The protective glass of a laser welding head, 20 × 2 mm, must be changed on site by unskilled hands, so it rides in a carrier that slides in from the side; 300 a year. The head's slot is 26.2 mm wide, 8 mm high with 3.5 mm corners and 32.6 mm deep, and the beam's way, a 14 mm bore, crosses it 20.6 mm from the mouth. On top of the glass lie an O-ring, squeezed to 1.2 mm, and a 2 mm PTFE ring that seals against the slot's roof. Round the mouth goes a gasket, 0.85 mm when squeezed, with M3 threads 8.5 mm above and below the slot's middle; the head overhangs 13 mm above that middle, and a small M3 knob serves as handle.

The carrier has to slide easily, put the glass square in the beam and close the slot. It is milled from one block of 6061, tongue and face plate together, so no joint can leak or loosen.

The tongue is 26.1 by 7.9 mm, which gives 0.1 mm of play in the slot. Its pocket, 20.1 mm wide, opens upward and is 5.15 mm deep: glass, squeezed O-ring and PTFE ring then just reach the roof. A ledge 2.75 mm thick stays under the glass, with a 14 mm hole for the beam. The pocket's place allows for the gasket, so the glass is centred once the screws are tight.

The face plate measures 32 by 25 by 4 mm. It covers the gasket and stays 0.5 mm below the overhang. It has two screw holes and a thread for the knob in the middle. The tongue's end is chamfered by 0.5 mm to find the slot, and the piece is anodised.

The part in OpenSCAD (millimetres):

```openscad
// Window drawer. Its face plate stands on z = 0, the tongue points to -z, and +y is up in the head; the slot's mouth lies at z = -0.85, behind the gasket.
// The window lies on a ledge, under its O-ring and the PTFE ring.

$fn = 96;
eps = 0.01;

LEAD_IN = 0.5;
SCREW_D = 3;  // M3
PITCH = 0.5;
TAP_DRILL = 2.5;
CLEARANCE = 3.4;
DRILL_POINT = tan(20);  // 140 degree carbide drills
GASKET_GAP = 0.85;
BEAM_CLEAR = 14;
LENS_D = 20;
WINDOW_T = 2;
LENS_PLAY = 0.1;
LENS_GAP = 1.2;
FOCUS_SIDE = 41.275;
DRAWER_SLOT = [26.2, 8, 3.5];  // wide, high, corner
DRAWER_PLAY = 0.1;  // the tongue's play in the slot
DRAWER_PAST = 12;  // how far the tongue runs past the beam's axis
DRAWER_FACE = [32, 25, 4];
FACE_CORNER = 3;
DRAWER_SCREWS = 17;
SLIDE_RING_T = 2;

WINDOW_POCKET = WINDOW_T + LENS_GAP + SLIDE_RING_T - DRAWER_PLAY / 2;
DRAWER_DEPTH = FOCUS_SIDE / 2 + DRAWER_PAST;
WINDOW_SEAT = [0, (DRAWER_SLOT[1] - DRAWER_PLAY) / 2, -FOCUS_SIDE / 2 - GASKET_GAP];
PULL_DEPTH = 6;


module face_plate() {
    linear_extrude(DRAWER_FACE[2])
        offset(r = FACE_CORNER)
            square([DRAWER_FACE[0] - 2 * FACE_CORNER, DRAWER_FACE[1] - 2 * FACE_CORNER], center = true);
}

// The rounded tongue, with a lead-in around its far end.
module tongue() {
    corner = DRAWER_SLOT[2];
    x = (DRAWER_SLOT[0] - DRAWER_PLAY) / 2 - corner;
    y = (DRAWER_SLOT[1] - DRAWER_PLAY) / 2 - corner;
    hull()
        for (sx = [-1, 1], sy = [-1, 1])
            translate([sx * x, sy * y, -DRAWER_DEPTH]) {
                cylinder(h = LEAD_IN, r1 = corner - LEAD_IN, r2 = corner);
                translate([0, 0, LEAD_IN])
                    cylinder(h = DRAWER_DEPTH - LEAD_IN + eps, r = corner);
            }
}

// A hole from z = 0 down, open at the top.
module drilled(d, depth) {
    translate([0, 0, -depth])
        cylinder(h = depth + 1, d = d);
}

// Blind thread, drilled three pitches deeper.
module tapped(d, depth) {
    core = TAP_DRILL / 2;
    deep = depth + 3 * PITCH;
    rotate_extrude()
        polygon([
            [0, eps], [0, -deep - core * DRILL_POINT], [core, -deep],
            [core, -depth], [d / 2, -depth], [d / 2, eps]
        ]);
}

difference() {
    union() {
        face_plate();
        tongue();
    }

    // window pocket and the beam's way through its ledge
    translate(WINDOW_SEAT)
        rotate([-90, 0, 0]) {
            drilled(LENS_D + LENS_PLAY, WINDOW_POCKET);
            drilled(BEAM_CLEAR, DRAWER_SLOT[1] + eps);
        }

    // screws that hold the drawer in the head
    for (s = [1, -1])
        translate([0, s * DRAWER_SCREWS / 2, DRAWER_FACE[2]])
            drilled(CLEARANCE, DRAWER_FACE[2] + eps);

    // pull thread
    translate([0, 0, DRAWER_FACE[2]])
        tapped(SCREW_D, PULL_DEPTH);
}
```
